Between the roll drive of a rover's arm and its gripper we need a distance piece that keeps the two on one axis.

The drive's flange is 46 mm across, with a 20 mm centring bore 4 mm deep and four M5 threads on a 31.5 mm circle. The gripper's base has a 20.2 mm bore 3.5 mm deep, and the same four holes at 5.5 mm. Its screws come from the gripper's side and run through into the flange. The two faces must lie 9 mm apart, because the base turns over fixed screw heads outside a 60 mm circle.

Worst load: 7 kg held 209 mm from the flange, which with the gripper's own weight bends the joint by about 16 N m, and up to 12 N m of roll torque. One piece a year.

All the surfaces that matter are round and share one axis, so this is a turned part. Aluminium is ample: the 16 N m loads two screws, 22.3 mm from the other two, with 16 / (2 × 0.0223) = 360 N each.

The body is 42 mm across and 9 mm long. That covers the screw holes with 2.5 mm of metal outside them, and stays well inside the 60 mm circle. On each face stands a pilot of 19.95 mm, 3 mm long with a chamfered end. One enters the drive's flange and the other the gripper's base, and neither touches the bottom of its bore.

Four 5.5 mm holes are drilled through in a jig. A 12 mm bore runs through the middle. The piece is painted black with its fits masked.

The part in CadQuery (millimetres):

```python
"""Tool neck. One pilot enters the roll flange, the other the gripper's base."""

import cadquery as cq

CLEAR = {2: 2.4, 3: 3.4, 4: 4.5, 5: 5.5, 6: 6.6, 8: 9}  # ISO 273 clearance holes
NECK_L, NECK_D, TOOL_PCD, TOOL_PILOT = 9, 42, 31.5, 20  # ISO 9409-1-31.5-4-M5 without its dowel

pilot = TOOL_PILOT - 0.05

# Half section, given as (diameter, z)
profile = [
    (12, -3),
    (pilot - 1, -3),
    (pilot, -2.5),
    (pilot, 0),
    (NECK_D, 0),
    (NECK_D, NECK_L),
    (pilot, NECK_L),
    (pilot, NECK_L + 2.5),
    (pilot - 1, NECK_L + 3),
    (12, NECK_L + 3),
]

neck = (
    cq.Workplane("XZ")
    .polyline([(d / 2, z) for d, z in profile])
    .close()
    .revolve(360, (0, 0, 0), (0, 1, 0))
)

tool_holes = (
    cq.Workplane("XY")
    .polarArray(TOOL_PCD / 2, 45, 360, 4)
    .circle(CLEAR[5] / 2)
    .extrude(NECK_L)
)

result = neck.cut(tool_holes)
```
